- Body of a cage that guides a pluggable transceiver into a board connector and shields it. 1,000,000 a year.
- Datum: x forward from the rear wall's outer face, y from the centre plane, z up from the module's sliding surface.
- Chamber 14.00 x 8.95 mm, corners R0.35 at most, mouth at x = 48.8. Longest module ends at x = 1.1. First 10 mm smooth above z = 1.
- Board face at z = -0.5 at the rear, falling 1° forward. Solder holes at y = ±7.125: x = 7.2 (-y) and 2.2 (+y), then three more at 10 mm steps; both sides 4.7, 9.7, 14.4. Rear holes: x = 0.125, y = 0, ±4.8.
- Floor plate, 0.25 thick, top at z = 0, front edge x = 45.25, pushes forward with 90 N. Its tabs, 3.8 wide, have windows 2.0 wide, z = 1.75 to 3.6, at x = 22.2, 32.2 (-y) and 27.2, 37.2 (+y). Where a tab passes the wall it is split, up to z = 0.9, into two legs 2.1 apart. Its front corners need support against the force of the latch between them, which must swing down clear of the lower edge of the card's panel.
- Ejector spring, 0.18 thick, slot 1.3 x 0.6 centred at z = 1.9, lies inside the rear wall.
- Module sheds 1.5 W.

The shell must solder to the board, fold to tight corners and carry 90 N. Nickel silver strip, 0.25 mm thick, solders unplated and takes the 0.3 mm inside bends that the R0.35 limit needs. A progressive die suits the volume.

One blank gives roof, walls, rear flaps and two flanges under the mouth, whose rear edges at x = 45.3 stop the floor. Outward catches engage the tabs' windows. Two ledges stay straight until the floor is on, then fold under its corners.

The rear flaps overlap by 2.6 mm and are welded. The inner one has a claw, 1 mm wide, that goes through the spring's slot and is laid flat. Roof curls end at x = 1.05, just behind the longest module, and protect the spring.

Eight tails and three rear pins have shoulders on the board's sloping plane; four feet in the tab notches stand on it too. Twelve 2 mm vents let heat out and stop short of the smooth zone.

The model, in FreeCAD:

```python
"""Shell. Until it is closed over floor and kick-out spring, its ledges hang straight down and its claw stands up."""

import FreeCAD as App
import Part
from FreeCAD import Vector
from math import copysign, cos, radians, sin, tan

NEAR, FAR = SIDES = (-1, 1)
T = 0.25  # strip of shell and bottom plate
BEND_R = 0.3
SLIT, SLIT_R, EASE = 0.45, 0.2, 0.15  # narrow punches, their ends, and the corners of other punches
LENGTH = 48.8
WIDTH = 14
HEIGHT = 8.95
WALL, TOP = WIDTH / 2 + T, HEIGHT + T  # outer faces
ROOF_FLAT, WALL_FLAT = WIDTH / 2 - BEND_R, HEIGHT - BEND_R  # where the roof's bends begin and end
VENT_D, VENT_PITCH, VENT_COUNT, VENT_X, VENT_ROW = 2, 9, 4, 5.4, 4
VENTS = [(VENT_X + VENT_PITCH * (i + 0.5 * (row == 0)), row * VENT_ROW) for row in (-1, 0, 1) for i in range(VENT_COUNT)]
RELIEF_X, RELIEF_W, RELIEF_DEPTH, RELIEF_R = 3.45, 0.7, 0.4, 0.3
FOLD_X = RELIEF_X + RELIEF_W / 2
EAVE_R = 0.5
STOP_IN, STOP_OUT, STOP_ROOT, STOP_SLOT_X = 2, 4.8, 1.45, 1.8
STOP = [(90, 0.4), 0.3]  # as kick-out levers they would spring back only 0.25 in the stock nickel silver, so they end short
REAR_ROW, REAR_PITCH, TAIL_PITCH = T / 2, 4.8, 10
TAILS = {side: [REAR_ROW + first + TAIL_PITCH * i for i in range(4)] for side, first in ((NEAR, 7.1), (FAR, 2.1))}
PINS = [REAR_ROW + x for x in (4.6, 9.6, 14.3)]
TAIL_W, TAIL_TIP, PIN_W, PIN_TIP = 0.6, -3.1, 0.5, -1.6
SHOULDER_W, SHOULDER_H, SHOULDER_SLOPE = 2, 0.5, 0.45  # seated 9.7 high at the rear wall, so that the latch swings clear of the panel's lower edge
TILT = 1  # PCI card: all shoulders and feet stand on one plane, which lifts the mouth; they are deeper for it
CORNER_R, FLAP_JOGGLE_Y, FLAP_NOTCH_Y, FLAP_TOP = 0.5, 2.1, 5, HEIGHT - 0.05
FLAP_LAP = {NEAR: 1, FAR: 1.6}  # how far each passes the middle
CORNER_X, CORNER_Y = T + CORNER_R, WIDTH / 2 - CORNER_R
JOGGLE_ANGLE, JOGGLE_STEP = 30, T + 0.05
LAP_X = T + JOGGLE_STEP  # the lap's inner face
MIDDLE_LUG_X = LAP_X + 0.05
CLAW_W, CLAW_L, CLAW_SLIT_L, CLAW_R, CLAW_ANGLE = 1, 2.2, 2.5, 0.2, 60
DIMPLE_X, DIMPLE_Z, DIMPLE_L, DIMPLE_W, DIMPLE_R, DIMPLE_H = (9.3, 29.7), 6.75, 1.4, 0.5, 0.2, 0.25
CATCH_W, CATCH_L, CATCH_ROOT, CATCH_RISE = 1.8, 1.4, 2.2, 17
PLAY, NOTCH_H = 0.05, 0.7  # the snap tabs pass through notches, which hold the floor lengthwise
FOOT_W = 1.3  # the feet between the tabs' legs hang from the wall, not from the tab
FLANGE_X, FLANGE_Y = 45.3, 3.05
LEDGE_X, LEDGE_Y, LEDGE_R = 42.4, 6.35, 0.2  # behind each a ledge is folded under the fitted floor, and carries the latch's force
LEDGE_END, LEDGE_FLAT = FLANGE_X - SLIT, WIDTH / 2 - LEDGE_R - LEDGE_Y
LEDGE_L = radians(90) * (LEDGE_R + T / 2) + LEDGE_FLAT
TABS = {side: TAILS[-side][2:] for side in SIDES}
TAB_W = 3.8
LEAF_T = 0.18


def outline(plane, corners):
    """The closed line through corners, each rounded to its radius."""
    points = [plane(u, v) for u, v, _ in corners]
    edges, ends = [], []
    for i, (_, _, r) in enumerate(corners):
        at = points[i]
        back = (points[i - 1] - at).normalize()
        ahead = (points[(i + 1) % len(points)] - at).normalize()
        half = back.getAngle(ahead) / 2
        start, end = at + back * (r / tan(half)), at + ahead * (r / tan(half))
        if ends:
            edges.append(Part.makeLine(ends[-1], start))
        if r:
            through = at + (back + ahead).normalize() * (r / sin(half) - r)
            edges.append(Part.Arc(start, through, end).toShape())
        ends += [start, end]
    edges.append(Part.makeLine(ends[-1], ends[0]))
    return Part.Wire(edges)


def path(start, heading, steps, left):
    """A line so far to the left of a bent strip's middle line: its start, then the middle and end of each leg."""
    a = radians(heading)
    x, y = start[0] - left * sin(a), start[1] + left * cos(a)
    points = [(x, y)]
    for step in steps:
        if isinstance(step, tuple):
            turn = radians(step[0])
            r = copysign(step[1] + T / 2, turn) - left
            points += [(x + r * (sin(b) - sin(a)), y + r * (cos(a) - cos(b))) for b in (a + turn / 2, a + turn)]
            a += turn
        else:
            points += [(x + d * cos(a), y + d * sin(a)) for d in (step / 2, step)]
        x, y = points[-1]
    return points


def section(plane, start, heading, steps):
    """The section of a bent strip that leaves start toward heading."""
    right, left = ([plane(*p) for p in path(start, heading, steps, way * T / 2)] for way in SIDES)
    edges = []
    for corner, legs, points in ((right[0], steps, left), (left[-1], steps[::-1], right[::-1])):
        edges.append(Part.makeLine(corner, points[0]))
        for leg, at, through, end in zip(legs, points[::2], points[1::2], points[2::2]):
            edges.append(Part.Arc(at, through, end).toShape() if isinstance(leg, tuple) else Part.makeLine(at, end))
    return Part.Face(Part.Wire(edges))


def strip_length(steps):
    """The length of a bent strip along its middle line."""
    return sum(radians(abs(step[0])) * (step[1] + T / 2) if isinstance(step, tuple) else step for step in steps)


def emboss(body, side, x, z, length, width, r, h):
    """Presses a bump with 45 degree walls out of a side wall's outer face; length and width are those of its top."""
    rings = []
    for grow in (h, 0):
        u, v = length / 2 + grow, width / 2 + grow
        corners = [(x + i * u, z + j * v, r + grow) for i, j in ((-1, -1), (1, -1), (1, 1), (-1, 1))]
        rings.append(outline(side_plane(side * (WALL + h - grow)), corners))
    bump = Part.makeLoft(rings, True, True)
    return body.fuse(bump).cut(bump.translated(Vector(0, -side * T, 0)))


def level_plane(z):
    """A sketch plane whose axes are x and y."""
    return lambda u, v: Vector(u, v, z)


def side_plane(y):
    """A sketch plane whose axes are x and z."""
    return lambda u, v: Vector(u, y, v)


def cross_plane(x):
    """A sketch plane whose axes are y and z."""
    return lambda u, v: Vector(x, u, v)


def joggle(angle=JOGGLE_ANGLE, r=BEND_R, step=JOGGLE_STEP):
    """Two opposite bends that step the strip aside, to the left if angle is positive."""
    a = radians(abs(angle))
    return [(angle, r), (step - (2 * r + T) * (1 - cos(a))) / sin(a), (-angle, r)]


def seat(x):
    """The z of the host board's face."""
    return -SHOULDER_H - (x - REAR_ROW) * tan(radians(TILT))


def notch(u, width, edge, end, r=EASE):
    """Corners of a notch or lug that runs from edge to end."""
    return [(u - width / 2, edge, 0), (u - width / 2, end, r), (u + width / 2, end, r), (u + width / 2, edge, 0)]


def pin(u, width, tip, shoulder=0):
    """Corners of a round-tipped pin that hangs from a wall's lower edge, or from a shoulder that ends at that z."""
    half = [(SHOULDER_W / 2, 0, 0), (SHOULDER_W / 2 - SHOULDER_SLOPE, shoulder, 0)] if shoulder else []
    half += [(width / 2, shoulder, EASE), (width / 2, tip, 0.45 * width)]
    return [(u - d, z, r) for d, z, r in half] + [(u + d, z, r) for d, z, r in half[::-1]]


def mirrored(corners):
    """The same corners on the other side of v = 0, in the opposite order."""
    return [(u, -v, r) for u, v, r in corners[::-1]]


def roof_edge(stop_end):
    """Half of the roof's rear edge in x and y, from the middle lug round the back stop to the bend's relief."""
    inner, outer = STOP_IN - SLIT, STOP_OUT + SLIT
    return [(MIDDLE_LUG_X, inner, EASE), (STOP_SLOT_X, inner, SLIT_R), (STOP_SLOT_X, STOP_IN, SLIT_R), (stop_end, STOP_IN, 0),
            (stop_end, STOP_OUT, 0), (STOP_SLOT_X, STOP_OUT, SLIT_R), (STOP_SLOT_X, outer, SLIT_R), (0, outer, EASE),
            (0, ROOF_FLAT, EAVE_R), *notch(RELIEF_X, RELIEF_W, ROOF_FLAT, ROOF_FLAT - RELIEF_DEPTH, RELIEF_R)[:3]]


def wall_edge(side, ledge_end):
    """A side wall's lower edge in x and z, from the rear past the ledge to the flange's relief."""
    runs = [pin(x, TAIL_W, TAIL_TIP, seat(x)) for x in TAILS[side]] + [pin(x, PIN_W, PIN_TIP) for x in PINS]
    for x in TABS[side]:
        recess = notch(x, TAB_W + 2 * PLAY, 0, NOTCH_H)
        runs.append(recess[:2] + notch(x, FOOT_W, NOTCH_H, seat(x)) + recess[2:])
    ledge = [(LEDGE_X, 0, 0), (LEDGE_X, ledge_end, 0), (LEDGE_END, ledge_end, 0)]
    return sum(sorted(runs), []) + ledge + [(LEDGE_END, NOTCH_H, SLIT_R), (FLANGE_X, NOTCH_H, SLIT_R)]


def flap_edge(side):
    """A rear flap's free edge, in the distance from the cage's middle toward its own wall, and z."""
    middle, outer = (pin(u, PIN_W, PIN_TIP, seat(REAR_ROW)) for u in (0, REAR_PITCH))
    slits = sum((notch(way * (CLAW_W + SLIT) / 2, SLIT, 0, CLAW_SLIT_L, SLIT_R) for way in SIDES), [])
    end = -FLAP_LAP[side]
    return [(FLAP_NOTCH_Y, FLAP_TOP, 0), (FLAP_NOTCH_Y, TOP, EASE), (end, TOP, EASE), *(middle if side == NEAR else [(end, 0, EASE), *slits]), *outer]


WALL_RELIEF = notch(RELIEF_X, RELIEF_W, FLAP_TOP, WALL_FLAT - RELIEF_DEPTH, RELIEF_R)[:3]
FLAPS = {NEAR: [(-90, CORNER_R), CORNER_Y], FAR: [(90, CORNER_R), CORNER_Y - FLAP_JOGGLE_Y, *joggle()]}
closed = True

# Roof with its vents
half = roof_edge(STOP_ROOT) + [(FOLD_X, ROOF_FLAT, 0), (LENGTH, ROOF_FLAT, 0)]
shell = Part.Face(outline(level_plane(HEIGHT), half + mirrored(half))).extrude(Vector(0, 0, T))
for x, y in VENTS:
    shell = shell.cut(Part.makeCylinder(VENT_D / 2, T, Vector(x, y, HEIGHT)))

for side in SIDES:
    middle = side * (WALL - T / 2)

    # Side wall with its pins and feet, and its bend to the roof
    wall = Part.Face(outline(side_plane(middle - T / 2), [
        (CORNER_X, 0, 0), *wall_edge(side, LEDGE_R - T), (FLANGE_X, BEND_R, 0), (LENGTH, BEND_R, 0), (LENGTH, WALL_FLAT, 0),
        (FOLD_X, WALL_FLAT, 0), *WALL_RELIEF[::-1], (CORNER_X, FLAP_TOP, 0)]))
    shell = shell.fuse(wall.extrude(Vector(0, T, 0)))
    bend = section(cross_plane(FOLD_X), (middle, WALL_FLAT), 90, [(side * 90, BEND_R)])
    shell = shell.fuse(bend.extrude(Vector(LENGTH - FOLD_X, 0, 0)))

    # Flange
    flange = section(cross_plane(FLANGE_X), (middle, BEND_R), -90, [(-side * 90, BEND_R), ROOF_FLAT - FLANGE_Y])
    shell = shell.fuse(flange.extrude(Vector(LENGTH - FLANGE_X, 0, 0)))

    # Ledge
    ledge = section(cross_plane(LEDGE_X), (middle, LEDGE_R - T), -90, [(-side * 90, LEDGE_R), LEDGE_FLAT] if closed else [LEDGE_L])
    shell = shell.fuse(ledge.extrude(Vector(LEDGE_END - LEDGE_X, 0, 0)))

    # Back stop
    stop = section(side_plane(min(side * STOP_IN, side * STOP_OUT)), (STOP_ROOT, TOP - T / 2), 180, STOP)
    shell = shell.fuse(stop.extrude(Vector(0, STOP_OUT - STOP_IN, 0)))

    # Rear flap: its plan, trimmed to its outline
    plan = section(level_plane(PIN_TIP), (CORNER_X, middle), 180, [*FLAPS[side], CORNER_Y])
    trim = Part.Face(outline(cross_plane(0), [(side * u, z, r) for u, z, r in [*flap_edge(side), (WALL, 0, 0), (WALL, FLAP_TOP, 0)]]))
    shell = shell.fuse(plan.extrude(Vector(0, 0, TOP - PIN_TIP)).common(trim.extrude(Vector(CORNER_X, 0, 0))))

    # Dimples
    for x in DIMPLE_X:
        shell = emboss(shell, side, x, DIMPLE_Z, DIMPLE_L, DIMPLE_W, DIMPLE_R, DIMPLE_H)

    # Lanced catches for the snap tabs
    for x in TABS[side]:
        window = Part.makeBox(CATCH_W, T, CATCH_L, Vector(x - CATCH_W / 2, middle - T / 2, CATCH_ROOT))
        catch = section(cross_plane(x - CATCH_W / 2), (middle, CATCH_ROOT), 90,
                        [(-side * CATCH_RISE, BEND_R), CATCH_L - radians(CATCH_RISE) * (BEND_R + T / 2)])
        shell = shell.cut(window).fuse(catch.extrude(Vector(CATCH_W, 0, 0)))

# Claw for the kick-out spring
window = Part.makeBox(T, CLAW_W + SLIT, CLAW_L, Vector(LAP_X - T, -(CLAW_W + SLIT) / 2, 0))
bends = joggle(CLAW_ANGLE, CLAW_R, T + LEAF_T) if closed else [(90, CLAW_R)]
claw = section(side_plane(-CLAW_W / 2), (LAP_X - T / 2, CLAW_L), -90, [*bends, CLAW_L - strip_length(bends)])
shell = shell.cut(window).fuse(claw.extrude(Vector(0, CLAW_W, 0)))

result = shell.removeSplitter()
Part.show(result)
```
